- Turning outer part of a camera gimbal's direct-drive motor. It holds the magnets and carries the next link of the gimbal.
- Datum: the motor's mounting face, z along the axis.
- Magnet ring: 59.94 mm across, from z = 8.5 to 17.5, bonded in.
- Inside it: a stator 52 mm across, with coils up to z = 19.5, on a fixed bearing tube 25 mm across that ends at z = 20. The fixed flange below is 63 mm across and ends at z = 5.
- Shaft: 12 mm, pressed in. A shim on the bearing's inner ring meets this part at z = 20.5.
- Next link: seats at z = 25, with four M3 screws at 12 mm radius. They reach 4 mm into this part on the pan axis, and 3.5 mm on the roll axis.
- Loads: 0.6 N m of torque, and 10.5 N m of tilting in a hard landing.
- 100 a year.

The magnets need to run true to the shaft, with a small air gap, so the magnet seat and the 12 mm bore are turned and bored together, in aluminium.

The seat is 60 mm across and ends in a shoulder at z = 17.5, against which the ring is bonded; the shoulder sets its height without a gauge. Outside is a 1.5 mm wall, which brings the bell to 63 mm, flush with the flange. The skirt runs down to z = 6, covers the magnets' edge and clears the flange by 1 mm.

The disc fills the 4.5 mm from z = 20.5 to 25, and clears the coils by 1 mm and the bearing tube by 0.5 mm. All of that depth is tapped M3, and the screws fill at least 3.5 mm of it. In a landing the screws, 17 mm apart, take 10.5 / (2 x 0.017) = 310 N each, about 19 MPa in the aluminium thread over those 3.5 mm. A 1.5 mm chamfer breaks the outer edge.

The model, in OpenSCAD:

```openscad
// Large motor bell.

$fn = 180;

LEAD_IN = 0.4;

// Large motor
d = 63;
stator = 52;
stack = [9, 17];
ring = 60;
ceiling = 20.5;

SKIRT_Z = 6;
DRUM_H = 25;      // gimbal motors: height,
DRUM_BOLTS = 12;  // and radius of the screws in the bell
HOLLOW_D = 12;
BOLT_D = 3;
RIM_CHAMFER = 0.3;
TOP_CHAMFER = 1.5;

ledge = stator / 2 + 0.5;
shoulder = stack[1] + 0.5;

// From the ceiling down to the skirt's rim, past the magnet ring's shoulder.
bell_inside = [
    [ledge, ceiling],
    [ledge, shoulder],
    [ring / 2, shoulder],
    [ring / 2, SKIRT_Z + RIM_CHAMFER],
    [ring / 2 + RIM_CHAMFER, SKIRT_Z],
    [d / 2 - RIM_CHAMFER, SKIRT_Z],
    [d / 2, SKIRT_Z + RIM_CHAMFER]
];

bell_outside = [
    [d / 2, DRUM_H - TOP_CHAMFER],
    [d / 2 - TOP_CHAMFER, DRUM_H],
    [HOLLOW_D / 2 + LEAD_IN, DRUM_H],
    [HOLLOW_D / 2, DRUM_H - LEAD_IN],
    [HOLLOW_D / 2, ceiling]
];

module motor_bolts(r) {
    for (a = [45:90:315])
        rotate([0, 0, a])
            translate([r, 0, 0])
                children();
}

module bell() {
    difference() {
        rotate_extrude()
            polygon(concat(bell_inside, bell_outside));
        motor_bolts(DRUM_BOLTS)
            cylinder(d = BOLT_D, h = 200, center = true);
    }
}

bell();
```
